The rear rubber blade of a floor squeegee is clamped against a curved aluminium body, and this part does the clamping.

- Body: rear face 30 mm high, bowed to a radius of 870 mm, 580 mm wide between its ends.
- Blade: 4 mm rubber, 650 mm wide and 66 mm high, lying on that face and following its curve. Its lower edge wipes the floor, 38 mm below the body's underside.
- Threads M6 in the body, 15 mm above its underside, at 55, 145 and 240 mm to each side of the middle.
- The floor drags on the blade with up to 130 N over its whole width. It must neither creep nor let air in between the screws.
- Dealers change the blade with a hex key.
- Dirty water and detergent.
- 300 a year.

Screws alone would dent the rubber and let it gape between them, so a continuous strip spreads their force. It is 2 mm stainless 304, laser-cut flat and then rolled to the curve of the rubber's outer face: 870 + 4 = 874 mm. A strip that had to be pulled round by its screws would press unevenly.

It is 22 mm high and centred on the screws, so it stays 4 mm inside the body's edges above and below. Its ends follow those of the body, 50 mm past the last screws.

The widest gap between screws is 110 mm. The drag of 130 / 650 = 0.2 N/mm acts at the floor, 42 mm below the strip, and levers the blade over the strip's lower edge until its top, 24 mm higher, bears on the body. So the strip takes 0.2 × 66 / 24 = 0.55 N/mm. It bows by about 0.1 mm in that gap and by a few tenths at its free ends, which the rubber follows; the same lever presses the blade's top against the body, so that no gap opens there. Thicker sheet would only be harder to roll. The six 6.6 mm holes leave room for small errors in the curve, and a new blade goes in once the screws are out.

The model, in CadQuery:

```python
"""Rear strap, placed as in the machine: z = 0 is the floor, 38 below the body's underside; x = 0 is the middle, +y the rear, and the body's rear face stands at y = 205 there."""

import math
import cadquery as cq

CLEAR = {3: 3.4, 4: 4.5, 5: 5.5, 6: 6.6, 8: 9}  # ISO 273 medium
BLADE_T = 4
STRAP_T = 2
STRAP_HIGH = 22
BLADE_SCREW_Z = 53
BODY_HALF = 290
REAR_ARC = (205, 870, (-240, -145, -55, 55, 145, 240))


def bow(arc, near, far, low, high, half):
    """A curved strip between two distances behind an arc; its ends are square to it."""
    y, r, _ = arc
    turn = math.asin(half / r)
    inner, outer = r + near, r + far
    across, along = math.sin(turn), math.cos(turn)
    return (
        cq.Workplane("XY", origin=(0, y - r, low))
        .moveTo(-inner * across, inner * along)
        .threePointArc((0, inner), (inner * across, inner * along))
        .lineTo(outer * across, outer * along)
        .threePointArc((0, outer), (-outer * across, outer * along))
        .close()
        .extrude(high - low)
    )


def blade_screws(arc):
    """Planes on the rear face at the blade screws; their normals point out."""
    y, r, xs = arc
    planes = []
    for x in xs:
        turn = math.asin(x / r)
        planes.append(
            cq.Plane(
                origin=(x, y - r + r * math.cos(turn), BLADE_SCREW_Z),
                xDir=(math.cos(turn), -math.sin(turn), 0),
                normal=(math.sin(turn), math.cos(turn), 0),
            )
        )
    return planes


STRAP_Z = (BLADE_SCREW_Z - STRAP_HIGH / 2, BLADE_SCREW_Z + STRAP_HIGH / 2)

result = bow(REAR_ARC, BLADE_T, BLADE_T + STRAP_T, *STRAP_Z, BODY_HALF)
for plane in blade_screws(REAR_ARC):
    result = result.cut(cq.Workplane(plane).circle(CLEAR[6] / 2).extrude(8))
```
